A stabilised camera hangs on three small motors, which should not have to hold it up against gravity. The motor that tilts it sits on one side; this weight goes on the other. Sizes are in mm from the point where tilt and roll axes cross.

- Out of balance without it: about 48 g·mm toward the motor's side, and about 9 g·mm toward the lens (camera module 20.3 and case 7.3, less 18.7 for the camera's zinc back).
- Mounting face: the camera case's flat flank, 8.1 from the centre, leaning 2 degrees as the case narrows toward the lens. It ends 5.6 before and behind the tilt axis, and is flat for 5.2 above and below it. It has two open holes of 3.3 diameter, 4.25 above and below the tilt axis, in a wall 1.1 thick. They give access to the motor's screws and must be closed afterwards.
- Room: walls stand 19 to each side of the centre. Overhead, the arm that carries the roll motor passes 14.5 above the centre and reaches 6.4 to each side. The camera rolls 30 degrees either way and tilts from 100 down to 22 up. It also pans 12 degrees either way, together with that arm, about an upright axis 3.5 behind the centre.
- Outdoor air; visible beside the lens, so no bright reflections.
- One for each of 500,000 aircraft a year.

The material decides whether this fits. In aluminium, a block on the same footprint would need to be nearly 10 mm high to balance 48 g·mm, and its corners would swing into the walls. Die-cast zinc does it in 4.8 mm.

The block is 12.8 x 11.6 mm and weighs about 4.6 g. Its centre lies 8.1 + 2.4 = 10.5 mm from the roll axis: 4.6 x 10.5 = 48 g·mm. It is also set 1.4 mm behind the tilt axis, which gives 6 g·mm against the lens's 9. The 3 g·mm left over load the tilt motor with 0.03 mN·m, 1% of its rated 3 mN·m. The block overhangs the flank by 1.6 mm at the rear, which leaves 10 x 10.4 mm to glue, less the two holes.

Its furthest corner stays within 16.1 mm of the centre at any angle. Panning carries the centre 0.7 mm sideways, so it needs 16.8 of the 19 mm to the walls. Rolled 30 degrees, its highest corner comes 13.9 mm above the centre, 0.6 mm lower than the arm overhead.

Two pegs of 3.2 mm, 0.9 mm long, plug the screw holes and place the weight, so it needs no jig when glued on. All sides are drafted from the mounting face, where the die parts. Black paint stops reflections.

The model, in build123d:

```python
"""Balance weight."""

import functools
import math
from build123d import *

CAST_DRAFT = 2.5
ADD = Mode.ADD


def tan(angle):
    return math.tan(math.radians(angle))


def rect(x0, x1, y0, y1, r=0):
    return [(x0, y0, r), (x1, y0, r), (x1, y1, r), (x0, y1, r)]


def along(half):
    """Points with their mirror images across y = 0."""
    return [*half, *((p[0], -p[1], *p[2:]) for p in reversed(half) if p[1])]


def outline(points, depth=0, inset=0, plane=Plane.XY):
    """A sketch: the polygon through (x, y, corner radius), drawn in by inset."""
    spots = [Vector(p[0], p[1]) for p in points]
    after = spots[1:] + spots[:1]
    hand = math.copysign(1, sum(a.cross(b).Z for a, b in zip(spots, after)))
    ways = [(b - a).normalized() for a, b in zip(spots, after)]
    corners = []
    for point, spot, come, go in zip(points, spots, ways[-1:] + ways, ways):
        spot += Vector(0, 0, hand).cross(come + go) * (inset / (1 + come.dot(go)))
        turn = math.atan2(come.cross(go).Z, come.dot(go))
        if len(point) > 2 and point[2]:
            r = max(point[2] - inset * math.copysign(1, turn * hand), 0.2)
            reach = r * math.tan(abs(turn) / 2)
            corners.append([spot - come * reach, spot + (go - come).normalized() * r * (1 / math.cos(turn / 2) - 1), spot + go * reach])
        else:
            corners.append([spot])
    edges = []
    for corner, following in zip(corners, corners[1:] + corners[:1]):
        edges += [Edge.make_three_point_arc(*corner)] if len(corner) > 1 else []
        edges.append(Edge.make_line(corner[-1], following[0]))
    return plane.offset(depth) * Face(Wire(edges))


def block(points, start, end, draft=0, inset=0, plane=Plane.XY, mode=ADD):
    """Feature: the polygon extruded from start to end, narrowing by the draft."""
    base = outline(points, start, inset, plane)
    if not draft:
        return extrude(base, end - start, dir=plane.z_dir, mode=mode)
    return loft([base, outline(points, end, inset + abs(end - start) * tan(draft), plane)], ruled=True, mode=mode)


def pegs(spots, d, start, end, draft=0, plane=Plane.XY, mode=ADD):
    """Feature: round bosses or holes of diameter d at start, narrowing toward end by the draft."""
    made, length = [], abs(end - start)
    for x, y in spots:
        seat = Plane(plane.from_local_coords((x, y, start)), plane.x_dir, plane.z_dir * math.copysign(1, end - start))
        made.append(Solid.make_cone(d / 2, d / 2 - length * tan(draft), length, seat) if draft else Solid.make_cylinder(d / 2, length, seat))
    return add(made, mode=mode) if BuildPart._get_context(log=False) else Part() + made


FLANGE_SCREWS = along([(0, 4.25)])
ACCESS_D, WEIGHT, WEIGHT_H = 3.3, rect(-6.4, 6.4, -4.4, 7.2, 2), 4.8


@functools.cache
def make_balance_weight():
    """It balances the tilt motor about the roll axis and most of the lens's pull about the tilt axis; its pegs shut the case's access holes.

    The origin is where the tilt axis meets the mounting face, 8.1 from the centre: x points up, y to the rear, z away from the case.
    """
    with BuildPart() as weight:
        block(WEIGHT, 0, WEIGHT_H, CAST_DRAFT)
        pegs([spot[::-1] for spot in FLANGE_SCREWS], ACCESS_D - 0.1, 0, -0.9, 5)
    return weight.part


result = make_balance_weight()
```
